- Four posts hang a cable tray under a gantry's beam.
- Measured down from the beam's underside: a 10 mm mounting pad comes first, so the post starts at 10 mm. A horizontal arm, 50 mm high, joins its rear face between 680 and 730 mm, and the tray lies on that arm.
- The tray's centre is 150 mm behind the post's centreline.
- Load: tray, duct and arms weigh about 65 kg in all; allow 200 N for each post. The gantry brakes at up to 2.5 m/s², along the arms.
- The tray should not swing visibly.
- 24 a year.

The tray hangs to one side, so the post bends as well as pulls, and a rod or strap would let it swing. A square tube resists both ways. S235, 50 by 50 by 3 mm, matches the arm's height, and the two weld together face to face.

The length is 720 mm, from the pad down to the arm's lower edge, cut square. Hanging load gives 200 × 0.15 = 30 N m, a little over 4 MPa with the pull. Under hard braking, 20 kg at 2.5 m/s² pushes with 50 N, and the lower end moves 50 × 720³ / (3 × 210,000 × 2.0 × 10⁵) ≈ 0.15 mm. That is far below anything visible.

CAD program (CadQuery, mm):

```python
"""Hanger post, drawn upward: z = 0 is its lower end, 730 below the beam's underside, and its top meets the pad."""

import cadquery as cq

HANGER_DROP = 720
TUBE_50 = (50, 50, 3, 6)  # w, h, wall, r


def box_tube(tube, length):
    w, h, wall, r = tube
    outer = cq.Workplane("XY").rect(w, h).extrude(length).edges("|Z").fillet(r)
    bore = (
        cq.Workplane("XY")
        .rect(w - 2 * wall, h - 2 * wall)
        .extrude(length)
        .edges("|Z")
        .fillet(r - wall)
    )
    return outer.cut(bore)


tube = TUBE_50
length = HANGER_DROP

result = box_tube(tube, length)
```
